Under the soft grip of each pruning-shear handle goes a first plastic layer, fixed to the steel. Please design it.

Measure x from the pivot, negative toward the handle's end, and y from the pivot outward, away from the other handle. The steel tang is straight from x = -48 to -121, and its middle runs from y = 13.5 to 20.1 over that length. It is 6 mm wide and 11 mm deep, with 7° draft on its sides and 1.5 mm rounded edges. Beyond that it bends inward and ends near x = -138. Ahead of x = -48 it curves into a bow.

The grip is moulded over this layer afterwards, from x = -56 to past the tang's end. Its mouth is 10.4 mm wide and 15.6 mm deep outside, and it needs at least 1 mm of wall of its own. Its mould has to shut on something smooth.

The hand squeezes with up to 300 N, often wet. Both handles take the same piece: 200,000 a year.

At the grip's mouth there are 2.3 mm between steel and outside on the flat faces, and a little less on the drafted sides. A wall of 1.1 mm leaves the grip about 1 mm at its thinnest there.

I mould it in PVC directly over the tang, so it follows the steel with an even wall and needs no fit. It runs from x = -48 to -116. The first 8 mm stay uncovered as a collar, on which the grip's mould can shut. The front edge of that collar is rounded to 0.6 mm, because it remains in view and in reach of the fingers.

At the other end I stop about 22 mm short of the tang's tip. The mould needs to hold the steel at both ends to keep it centred while the plastic flows in, and the grip covers that bare tail later.

The part in CadQuery (millimetres):

```python
"""Sleeve."""

import cadquery as cq

DRAFT, EDGE_R = 7, 1.5
HALF = 5.5  # half the depth of a handle
TANG_OUTLINE = [(-40.2, 9.8), (-124.6, 17.5), (-125.4, 23.5), (-44.3, 16.2)]
SLEEVE_X, SLEEVE_WALL, LIP_R = -48, 1.1, 0.6
SLEEVE_END = -116  # the mould holds the tang by its bare tail, which the grip then covers


def drafted(plan, half, radius):
    """A body drafted both ways from the parting at z = 0, with round edges along its length."""
    return (
        plan.extrude(half, taper=DRAFT)
        .faces(">Z")
        .edges()
        .filter(lambda e: e.Length() > 50)
        .fillet(radius)
        .mirror("XY", union=True)
    )


def sleeve_body():
    """The tang with its first layer, as one solid."""
    plan = cq.Workplane("XY").polyline(TANG_OUTLINE).close().offset2D(SLEEVE_WALL, "intersection")
    span = (
        cq.Workplane("YZ", origin=(SLEEVE_END, 0, 0))
        .rect(100, 100)
        .extrude(SLEEVE_X - SLEEVE_END)
    )
    return (
        drafted(plan, HALF + SLEEVE_WALL, EDGE_R + SLEEVE_WALL)
        .intersect(span)
        .faces(">X")
        .edges()
        .fillet(LIP_R)
    )


tang = drafted(cq.Workplane("XY").polyline(TANG_OUTLINE).close(), HALF, EDGE_R)
sleeve = sleeve_body().cut(tang)

result = sleeve
```
